In each of a robot arm's four larger joints, a drive board stands 28 mm above an aluminium end shield. Heat from its transistors must get down into that shield. Please design the path; 1,200 a year.

The transistors sit under the board in three groups, 15 degrees apart on a radius of 49.3 mm about the joint's axis. A soft pad, 1.5 mm thick and conducting 3 W/m K, goes between them and your part and wants 0.3 mm of squeeze. Inward, a brake fills everything up to a radius of 44 mm; outward you may go to 65. The smallest shield ends at a radius of 54 mm, and its rim is only 6 mm thick. From pad to shield the part should add less than 0.5 K/W. It must come off without special tools.

A solid block is the shortest path: 6061, 10 x 40 mm in plan and 26.8 mm high, which is 28 less the pad's 1.5, plus the 0.3 squeeze. Less its screw holes it conducts with about 0.42 K/W; the pad itself adds about 1.1. Laid dry on the shield, the block would typically add another 0.1 K/W or more at that joint, and miss the 0.5. So it needs a thin film of thermal paste underneath, which brings the joint down to about 0.02 and the whole to 0.44.

Forty millimetres span all three groups. Ten is what fits: the inner face clears the brake by 0.3 mm, and on the smallest shield the outer corners already hang over the rim.

Two M2.5 screws hold it, 6.5 mm either side of the middle, so their heads lie between the groups and not under them. The heads are sunk 7 mm. That leaves 19.8 mm under the head, and a standard 25 mm screw then reaches 5.2 mm into the 6 mm rim.

The block is faced and drilled from flat bar, and left bare, since a coating would only hinder the heat.

The model, in OpenSCAD:

```openscad
// Arm heat bridge. Leads the heat of the board's transistors into the end shield, and so into the housing.
// The origin is the middle of its underside, on the shield and 49.3 mm from the joint's axis; x points outward and z toward the board.

$fn = 96;
eps = 0.01;

CLEARANCE = 2.9;  // M2.5
COUNTERBORE = 5;
BOARD_POST = 28;
GAP_PAD_T = 1.5;
GAP_PAD_SQUEEZE = 0.3;
HEAT_SINK = 7;
LEG_PITCH = 15;
HEAT_H = BOARD_POST - GAP_PAD_T + GAP_PAD_SQUEEZE;

heat = [49.3, 10, 40];  // distance from the joint's axis, size in x, size in y

// They stand between the three groups of transistors.
module heat_screws() {
    y = round(10 * heat[0] * tan(LEG_PITCH / 2)) / 10;
    for (side = [-1, 1])
        translate([0, side * y, 0])
            children();
}

module heat_bridge_hole() {
    translate([0, 0, -eps])
        cylinder(d = CLEARANCE, h = HEAT_H + 2 * eps);
    translate([0, 0, HEAT_H - HEAT_SINK])
        cylinder(d = COUNTERBORE, h = HEAT_SINK + eps);
}

module bridge() {
    difference() {
        translate([-heat[1] / 2, -heat[2] / 2, 0])
            cube([heat[1], heat[2], HEAT_H]);
        heat_screws()
            heat_bridge_hole();
    }
}

bridge();
```
